Upper shell of a table-top air pump unit, which shows its controls to a seated user. 20,000 a year, indoors.

Datum: the table under the unit's centre, Y toward the user, Z up.

- Tray below: 124 × 130 mm, corners R16, joint at Z 6. Its lip stands 1.8 mm up inside the shell, 2.7 mm in from the edge. Its posts have round seats, 6.1 mm across and 1 deep, with floors at (±50, −51, 64.5) and (±50, 51, 28), for 2.9 mm tapping screws from below.
- Window: 97 × 84 × 2 mm, R2.5, set in flush, centre (0, −3, 63.4), sloping 20° down toward the user. Its rear edge is bevelled 23°. An 86 × 73 mm board hung centrally under it must pass clear.
- +X wall: a 6 mm round plug at Y 10, Z 12.5, and a USB-C plug body of 12.4 × 6.5 mm at Y −6, Z 11.6.
- +Y wall: a hose plug at X −35, Z 15, with an 8 mm nose and level lugs 13 mm across and 2.4 thick. They turn and lock 2.75 mm behind the wall's outer face.
- Survives a 0.75 m fall; the unit weighs 0.5 kg.

The shell has to close over the tray, carry a sloping window and let three plugs through. ABS, injection moulded and drawn upright with 1° of draft, gives all of this in one piece.

The wall is 2.5 mm, 0.2 mm less than the tray's lip allows and 0.25 mm less than the hose plug's lugs allow; its draft takes up all of that 0.25 mm at the upper lug, so the fit is to be proved on first samples. A 2 mm recess would leave only 0.5 mm of that wall, so the panel is thickened to 3.8 mm round the window. The window then rests on a ledge about 3 mm wide and 1.8 mm thick.

On a 20° slope a square rear edge would be undercut. The 23° bevel turns that into 3° of draft, so the recess needs no slide. The openings do need slides, one for each wall.

The USB-C opening is 13.2 × 7.2 mm, which leaves the plug 0.4 mm at each end. The bosses let the shell shift 0.15 mm in the tray's seats, so an opening of 12.6 × 6.8 mm, with 0.1 mm at each end, could foul the plug by 0.05 mm.

Four 5.8 mm bosses hang from the roof to meet the tray's posts, with 2.3 mm pilot holes. The crown is rounded at R11. A fall brings 0.5 × 9.81 × 0.75 = 3.7 J, which is to be tested.

The part in CadQuery (millimetres):

```python
"""Housing."""

import math
import cadquery as cq

DRAFT = 1
UNIT_W, UNIT_L, UNIT_REAR, UNIT_SLOPE = 124, 130, 86, 20
CORNER_R, CROWN_R, WALL = 16, 11, 2.5
SEAM_Z = 6


def sin(degrees):
    return math.sin(math.radians(degrees))


def cos(degrees):
    return math.cos(math.radians(degrees))


PANEL = cq.Plane(
    origin=(0, -3, UNIT_REAR - (UNIT_L / 2 - 3) * math.tan(math.radians(UNIT_SLOPE))),
    xDir=(1, 0, 0),
    normal=(0, sin(UNIT_SLOPE), cos(UNIT_SLOPE)),
)
WINDOW_W, WINDOW_L, WINDOW_T, WINDOW_R, WINDOW_BEVEL, LEDGE = 97, 84, 2, 2.5, 23, 3.5
CASE_SCREWS = [(-50, -51, 64.5), (50, -51, 64.5), (-50, 51, 28), (50, 51, 28)]  # x, y and the height of the joint
BOARD_T = 1.6
AIR_LEVEL = 15
SOCKET_AT = (-35, 60.1, AIR_LEVEL)
SOCKET_BORE = 8
LUG_SPAN = 13
LUG_T = 2.4
PORT_AT = (48, 0, 8.4)
PORT_W = 22
JACK_Y = 10
JACK_Z = 2.5
USB_Y = -6
USB_Z = 1.6
LARGE_PILOT = 2.3
LARGE_BOSS = 5.8

PORT_TOP = cq.Vector(*PORT_AT) + cq.Vector(0, 0, BOARD_T)
JACK = PORT_TOP + cq.Vector(PORT_W / 2, JACK_Y, JACK_Z)
USB = PORT_TOP + cq.Vector(PORT_W / 2, USB_Y, USB_Z)
PANEL_T = WINDOW_T + 1.8


def rounded(width, length, radius):
    return cq.Sketch().rect(width, length).vertices().fillet(radius).reset()


def post(d, height, draft=DRAFT):
    """A round post on z = 0 that narrows away from it; a negative height hangs down."""
    return (
        cq.Workplane("XZ")
        .polyline([(0, 0), (d / 2, 0), (d / 2 - abs(height) * sin(draft), height), (0, height)])
        .close()
        .revolve(360, (0, 0, 0), (0, 1, 0))
    )


def pilot(d, depth):
    """The cored hole for a tapping screw, from its mouth at z = 0."""
    return post(d, depth, 0.6)


def unit_form(inset=0):
    above = (
        cq.Workplane(PANEL)
        .workplane(offset=-inset)
        .rect(2 * UNIT_W, 2 * UNIT_L)
        .extrude(UNIT_REAR)
    )
    return (
        cq.Workplane("XY", origin=(0, 0, SEAM_Z))
        .placeSketch(rounded(UNIT_W - 2 * inset, UNIT_L - 2 * inset, CORNER_R - inset))
        .extrude(UNIT_REAR, taper=DRAFT)
        .cut(above)
        .faces(cq.selectors.DirectionSelector(PANEL.zDir))
        .edges()
        .fillet(CROWN_R - inset)
    )


def bevelled(margin, depth, top=0):
    """The window's outline, grown by a margin and sunk; its high edge is bevelled so that the housing's mould draws upright."""
    side, high = depth * sin(3), depth * sin(WINDOW_BEVEL) / cos(WINDOW_BEVEL)
    width, length, radius = WINDOW_W + 2 * margin, WINDOW_L + 2 * margin, max(WINDOW_R + margin, 1.8)
    upper = rounded(width, length, radius)
    lower = rounded(width - 2 * side, length - side - high, radius)
    return (
        cq.Workplane(PANEL)
        .workplane(offset=top)
        .placeSketch(upper, lower.moved(cq.Location(cq.Vector(0, (high - side) / 2, -depth))))
        .loft(ruled=True)
    )


def side_openings(reach=6):
    """Lead and charging socket in the side wall; in the front wall the keyhole that the hose plug's lugs pass and turn behind."""
    jack = cq.Workplane("YZ", origin=JACK.toTuple()).circle(3.3).extrude(reach)
    usb = (
        cq.Workplane("YZ", origin=USB.toTuple())
        .placeSketch(rounded(13.2, 7.2, 2.6))  # takes a USB-C plug's overmould, however the shell sits in the tray's seats
        .extrude(reach)
    )
    front = cq.Workplane("XZ", origin=SOCKET_AT).workplane(offset=-1)
    bore = front.circle(SOCKET_BORE / 2 + 0.2).extrude(-reach)
    lugs = front.rect(LUG_SPAN + 0.5, LUG_T + 0.5).extrude(-reach, combine=False)
    return jack.union(usb), bore.union(lugs)


part = (
    unit_form()
    .cut(unit_form(WALL))
    .union(bevelled(1.6, PANEL_T - 1, -1))
    .cut(bevelled(0.25, WINDOW_T))
    .cut(bevelled(-LEDGE + 0.6, PANEL_T, -1))
)

# room for the window's gate mark
part = part.cut(cq.Workplane(PANEL).center(0, WINDOW_L / 2).rect(4, 1.4).extrude(-WINDOW_T))

for at in CASE_SCREWS:
    part = part.union(post(LARGE_BOSS, 14.8, -DRAFT).translate(at))
    part = part.cut(pilot(LARGE_PILOT, 13).translate(at))

part = part.intersect(unit_form())
for opening in side_openings():
    part = part.cut(opening)

result = part
```
